- Lining between the back of the wearer's hand and the rigid palm shell of a prosthesis. 30 a year; sweat.
- Datum: middle of the line where the shell's inner roof bends, X toward the fingers.
- Behind that line the roof is level. Ahead of it the roof falls by 25°, and meets the shell's end wall after 21 mm.
- On both parts the roof is flat for 15 mm each side of the middle, then curves down with a radius of 21 mm.
- The sloping roof has a window through it, from 0.5 to 20 mm ahead of the bend, which widens from 27 to 40 mm. Two finger tendons run over it, 2 mm above the roof's inner face. A slot of 22 x 3.5 mm goes through the curve on each side.
- The shell's roof ends about 22 mm behind the datum. About 29 mm behind the datum and 6 mm above roof level, two pairs of hard stops close whenever the hand opens, one pair on each side of the middle, with faces that reach 12 mm out from it. Skin must not get between them.
- The hand pushes up against the roof when the wearer extends the wrist.

Skin near the closing stops is the first concern. The flat middle of the liner therefore runs on as a tongue, 19 mm beyond the curved part. It ends 38.5 mm behind the bend, well past the stops, and its corners are clipped.

The rest is 2 mm firm foam in two strips, one on the level roof and one on the slope, joined by a fold of 16 mm radius. Each strip curves down 50° on both sides with the shell. A sheet can't follow the bend and the side curves at once without creasing, so the fold joins only the flat middle and a dart opens on each side.

The front strip ends 18.5 mm along the slope, 3 mm short of the end wall. The whole liner is cut flat from sheet in one piece and glued in, so it needs no mould. The front strip's flat middle lies over the window, so that strip is glued only by its curved sides, round the slots. In the window the foam alone keeps the hand off the moving tendons: look it over for wear.

The model, in build123d:

```python
"""Palm liner."""

import math
from build123d import *

PALM_ROOM_HALF = 36
PALM_ROOM_R = 21
PALM_SLOPE = 25
FOAM_T = 2
PALM_LINER_L, PALM_LINER_WRAP, PALM_LINER_FOLD_R = (16, 15), 50, 16
PALM_LINER_FLAT, PALM_LINER_LEAD = PALM_ROOM_HALF - PALM_ROOM_R, PALM_LINER_FOLD_R * math.tan(math.radians(PALM_SLOPE / 2))
LINER_TONGUE_L = 19  # the palm liner's flat middle runs on under the wrist's stop, and keeps the skin out of it


def wing(radius, wrap, thickness=FOAM_T):
    """The section of a liner's curved side, which starts level at the origin."""
    with BuildSketch(mode=Mode.PRIVATE) as section:
        with BuildLine():
            outer = CenterArc((0, -radius), radius, 90, -wrap)
            inner = CenterArc((0, -radius), radius - thickness, 90, -wrap)
            Line(outer @ 0, inner @ 0)
            Line(outer @ 1, inner @ 1)
        make_face()
    return section.sketch


def liner_tongue():
    """One side of the palm liner's tongue, from its root to its clipped corner."""
    root = -PALM_LINER_LEAD - PALM_LINER_L[0]
    end = root - LINER_TONGUE_L
    return [(root, PALM_LINER_FLAT - 0.5), (end + FOAM_T, PALM_LINER_FLAT - 0.5), (end, PALM_LINER_FLAT - FOAM_T)]


flat, lead, tongue = PALM_LINER_FLAT, PALM_LINER_LEAD, liner_tongue()
side, slope = Plane.YZ * wing(PALM_ROOM_R, PALM_LINER_WRAP), Rot(0, PALM_SLOPE, 0)
fold = Pos(-lead, 0, 0) * (Plane.XZ * wing(PALM_LINER_FOLD_R, PALM_SLOPE))
with BuildPart() as liner:
    extrude(fold, flat - FOAM_T, dir=(0, 1, 0))
    with BuildSketch():
        Polygon((tongue[0][0], 0), *tongue, (tongue[-1][0], 0), align=None)
    extrude(amount=-FOAM_T)
    for place, length in ((Pos(-lead - PALM_LINER_L[0], 0, 0), PALM_LINER_L[0]), (slope * Pos(lead, 0, 0), PALM_LINER_L[1])):
        with Locations(place):
            Box(length, flat, FOAM_T, align=(Align.MIN, Align.MIN, Align.MAX))
        extrude(place * Pos(0, flat, 0) * side, length, dir=place.x_axis.direction)
    mirror(about=Plane.XZ)

result = liner.part
```
